Leads for a robot's last motor pass through the middle of a hollow reducer whose input spins at up to 5,600 rpm. This part keeps them off it. It belongs to the wrist casting, which is screwed to the reducer's output. From that joint face, the casting has a recess 29 mm across and 2.2 deep, then a 22 mm bore that opens into a cable room 10 mm down. On the other side the spinning input has a 19 mm bore and ends 69 mm above the face. A split rubber bush with a 14 mm hole, fixed 2 mm beyond that end, guides the leads in; it is put round them once their plugs are through. A 14 mm plug must pass, then a 9 mm plug beside the first one's 6 mm lead. Afterwards that lead and a 5 mm one lie inside, twisted by ±130°. We need 400 a year.

The second plug beside the first lead needs 9 + 6 = 15 mm, and the spinning bore outside is 19, which leaves 2 mm a side. I give the tube a 16 bore and 18 outside: 1 mm of wall, and 0.5 clear of the input.

That clearance must hold 71 mm from the seat, so squareness matters most. A flange 28 across and 2 thick lies on the recess's floor, with the reducer's output closing over it at 0.2 mm. A tilt of 0.2 mm across the flange would use up the 0.5, so flange and tube are turned from one bar of 6061-T6.

Below the flange a 21.96 mm spigot, 9.8 long, is bonded in the 22 bore and reaches just into the cable room. There the bore flares from 16 to 19 mm, so the leads bend over a slope instead of an edge. The far end stops level with the input's, and the bush beyond keeps the leads off both rims.

CAD program (build123d, mm):

```python
"""J5 cable sleeve. Its axis is z, and levels named Y are heights along it: the joint face is at z = 80, with the cable room below and the spinning input above."""

from collections import namedtuple
from math import asin, atan2, cos, degrees, dist, radians, sin, tan
from build123d import *

def polar(radius, angle, centre=(0, 0)):
    return centre[0] + radius * cos(radians(angle)), centre[1] + radius * sin(radians(angle))


Round = namedtuple("Round", "u v r")  # in an outline: it runs round this circle; r is negative where it turns clockwise
O = (0, 0)
PLAY = 0.04
NIP = 0.2
LEAD_IN = 0.5
J5_FACE_Y = 80
BELT_Y = (139, 149)
J5_SLEEVE_D, J5_SLEEVE_BORE = 18, 16
J5_SLEEVE_FLANGE = (28, 2)  # it lies in a recess under the reducer's output, and holds the sleeve square in the wave generator's bore
J5_SLEEVE_SEAT_Y = J5_FACE_Y - NIP - J5_SLEEVE_FLANGE[1]
WAYS = {"+X": (1, 0, 0), "-X": (-1, 0, 0), "+Y": (0, 1, 0), "-Y": (0, -1, 0), "+Z": (0, 0, 1), "-Z": (0, 0, -1)}


def spot(axis, level, at=O):
    """The point at that level of an axis; at gives the other two coordinates in x, y, z order."""
    return Vector({"X": (level, *at), "Y": (at[0], level, at[1]), "Z": (*at, level)}[axis[-1]])


def on(way, level, at=O, turn=0):
    """A place whose z points that way."""
    return Plane(spot(way, level, at), (0, 1, 0) if way[1] == "X" else (1, 0, 0), WAYS[way]).location * Rot(0, 0, turn)


def corners(outline):
    """For each corner (u, v), rounded corner (u, v, radius) or Round: where the outline meets it, where it leaves, and the circle."""
    def tangent(a, b):
        heading = atan2(b.v - a.v, b.u - a.u) - asin((b.r - a.r) / dist(a[:2], b[:2]))
        return [(c.u + c.r * sin(heading), c.v - c.r * cos(heading)) for c in (a, b)]

    nodes = [p if isinstance(p, Round) else Round(*p[:2], 0) for p in outline]
    lines, out = [tangent(a, b) for a, b in zip(nodes, nodes[1:] + nodes[:1])], []
    for k, (p, node) in enumerate(zip(outline, nodes)):
        if node.r or len(p) < 3 or not p[2]:
            out.append((lines[k - 1][1], lines[k][0], node))
            continue
        come, go = (degrees(atan2(b[1] - a[1], b[0] - a[0])) for a, b in (lines[k - 1], lines[k]))
        turn = (go - come + 180) % 360 - 180
        leg, r = p[2] * tan(radians(abs(turn)) / 2), p[2] if turn > 0 else -p[2]
        meet = polar(-leg, come, p)
        out.append((meet, polar(leg, go, p), Round(*polar(r, come + 90, meet), r)))
    return out


def shape(outline, plane=Plane.XY):
    """The sketch of an outline."""
    with BuildSketch(mode=Mode.PRIVATE) as sketch:
        if len(outline) == 1:
            with Locations(outline[0][:2]):
                Circle(outline[0].r)
        else:
            stops = corners(outline)
            with BuildLine():
                for (meet, leave, c), following in zip(stops, stops[1:] + stops[:1]):
                    if c.r:
                        a, b = (degrees(atan2(p[1] - c.v, p[0] - c.u)) for p in (meet, leave))
                        sweep = (b - a) % 360 if c.r > 0 else -((a - b) % 360)
                        ThreePointArc(meet, polar(abs(c.r), a + sweep / 2, c), leave)
                    if dist(leave, following[0]) > 1e-6:
                        Line(leave, following[0])
            make_face()
    return plane * sketch.sketch.face()


def spun(profile):
    """A profile of (radius, height) revolved about z."""
    with BuildPart(mode=Mode.PRIVATE) as feature:
        revolve(shape(profile, Plane.XZ), Axis.Z)
    return feature.part


def pattern(solid, places, mode=Mode.ADD):
    return add([place * solid for place in places], mode=mode)


def turned(axis, profile, points=(O,), mode=Mode.ADD):
    return pattern(spun(profile), [on("+" + axis, 0, p) for p in points], mode)


def broken(profile, *which):
    """The profile with a lead-in chamfer at the corners of these numbers."""
    out = []
    for k, p in enumerate(profile):
        toward = lambda q: (p[0] + (q[0] - p[0]) * LEAD_IN / dist(p, q), p[1] + (q[1] - p[1]) * LEAD_IN / dist(p, q))
        out += [toward(profile[k - 1]), toward(profile[(k + 1) % len(profile)])] if k in which else [p]
    return out


J5_SLEEVE = broken([(J5_SLEEVE_BORE / 2 + 1.5, 68), (11 - PLAY / 2, 68), (11 - PLAY / 2, J5_SLEEVE_SEAT_Y), (J5_SLEEVE_FLANGE[0] / 2, J5_SLEEVE_SEAT_Y), (J5_SLEEVE_FLANGE[0] / 2, J5_FACE_Y - NIP),
                    (J5_SLEEVE_D / 2, J5_FACE_Y - NIP), (J5_SLEEVE_D / 2, BELT_Y[1]), (J5_SLEEVE_BORE / 2, BELT_Y[1]), (J5_SLEEVE_BORE / 2, 72)], 1, 4)

with BuildPart() as part:
    turned("Z", J5_SLEEVE)

result = part.part
```
